A single screw lifts a platform that runs on four guide posts. If the platform tilts slightly in its guides, the screw must not be bent. This part passes the lifting force between the two and allows that tilt.

Datum: the screw's axis.

- Below: a flat-ended metal sleeve, outside 75.5 mm, bore 50 mm, edges chamfered 0.5 mm.
- Above: a flat steel plate with a 44 mm bore, and 12.5 mm holes round the spacers.
- Four spacers, 10.5 mm diameter, pass through on a 63 mm circle, at 45° to the vehicle's axes.
- The 30 mm screw has a 40 mm collar at its top, over which the part is fitted.
- Force: 5.5 kN in normal lifting, 9.4 kN if the platform jams.
- It may give by 2 mm at most at 5.5 kN.
- Grease from the screw reaches it.
- 120 a year.

To tilt under load without a joint, the part should be soft and flat: a ring of rubber sheet, 82 mm across and 6 mm thick. NBR is chosen because it withstands the screw's grease. It must be 70 Shore A: a sheet of 50 Shore A would give by about 2.4 mm at 5.5 kN, over the 2 mm allowed.

The sleeve's end sets the loaded area, about 1,830 mm² after the plate's spacer holes. That makes 3.0 MPa in normal lifting and 5.1 MPa in a jam. I expect a squeeze of about 1.2 mm at 5.5 kN, to be confirmed on a sample of the sheet.

The ring reaches 3 mm beyond the sleeve, so the sleeve's rim doesn't press on the rubber's edge. Its 44 mm bore passes the 40 mm collar and matches the plate above. Four 10.5 mm holes fit the spacers and keep the ring centred.

At 120 a year a mould would stand idle, so the ring is cut from sheet by water jet. A laser would char the edges, and burning NBR gives off hydrogen cyanide.

The model, in build123d:

```python
"""Nut cushion."""

import math
from build123d import *

def ring(diameter, count, start=0):
    """Evenly spaced points on a circle."""
    return [polar(diameter / 2, start + 360 * k / count) for k in range(count)]


def polar(radius, angle):
    return (radius * math.cos(math.radians(angle)), radius * math.sin(math.radians(angle)))


NUT_HOLES = ring(63, 4, 45)
CUSHION = (82, 6)
CUSHION_SPACER = 10.5
HEAD_BORE = 44
LOW = (Align.CENTER, Align.CENTER, Align.MIN)
CUT = Mode.SUBTRACT


def rods(d, start, end, spots=((0, 0),), plane=Plane.XY, mode=Mode.ADD):
    """Cylinders square to a plane, between two heights above it."""
    with Locations(*(plane.location * Pos(x, y, min(start, end)) for x, y in spots)):
        Cylinder(d / 2, abs(end - start), align=LOW, mode=mode)


def holes(d, spots, start=-1, end=30, plane=Plane.XY):
    rods(d, start, end, spots, plane, CUT)


with BuildPart() as cushion:
    rods(CUSHION[0], 0, CUSHION[1])
    holes(HEAD_BORE, [(0, 0)])
    holes(CUSHION_SPACER, NUT_HOLES)

result = cushion.part
```
